Two of these form the long sides of the frame under a guided cart's tray. Each is welded between two 20 mm square steel posts that stand 394 mm apart, flush with their tops. The tray lies on it and is held by M4 screws 140 mm to each side of the middle, with nuts below. Round each screw a loose sleeve, 8 mm outside and 18.5 mm long, takes the clamping force and is put in from above after painting. If the tray's load of 60 kg lies off centre, this side carries up to 510 N, spread along it. Production needs 600 a year.

Square tube of the posts' own size, 20 x 20 x 1.5 mm in S235, gives the tray a flat seat and welds flush. It is sawn to 394 mm.

As a beam resting on its ends, it sees 510 × 394 / 8 = 25,000 N mm at the middle. Over a section modulus of about 610 mm³ that is 41 MPa, well below the steel's 235. The screw holes lie 140 mm out, where the bending is half as large.

Each hole is stepped. The upper wall has 8.2 mm, so the 8 mm sleeve drops through; the lower wall has only 4.5 mm, so the sleeve stands on it while the screw goes on. With a 1.5 mm wall, the sleeve's 18.5 mm ends level with the rail's top, and the tray is clamped on the sleeve without crushing the tube.

The part in FreeCAD (millimetres):

```python
"""Upper side rail."""

import FreeCAD as App
import Part
from FreeCAD import Vector

CLEAR = {3: 3.4, 4: 4.5, 5: 5.5, 6: 6.6}  # clearance holes
RACK_L = 434
TUBE, TUBE_WALL, TUBE_R = 20, 1.5, 2
SIDE_RAIL = RACK_L - 2 * TUBE
SIDE_HOLES = 280
SLEEVE_HOLE = 8.2


def rounded_bar(length, size, radius):
    bar = Part.makeBox(length, size, size, Vector(-length / 2, -size / 2, -size / 2))
    edges = [e for e in bar.Edges if abs(e.CenterOfMass.x) < 1e-6]
    return bar.makeFillet(radius, edges)


length = SIDE_RAIL
holes = SIDE_HOLES
above = SLEEVE_HOLE
below = CLEAR[4]

outside = rounded_bar(length, TUBE, TUBE_R)
inside = rounded_bar(length, TUBE - 2 * TUBE_WALL, TUBE_R - TUBE_WALL)
tube = outside.cut(inside)

for x in (-holes / 2, holes / 2):
    tube = tube.cut(Part.makeCylinder(above / 2, TUBE, Vector(x, 0, 0)))
    tube = tube.cut(Part.makeCylinder(below / 2, TUBE, Vector(x, 0, 0), Vector(0, 0, -1)))

result = tube
Part.show(result)
```
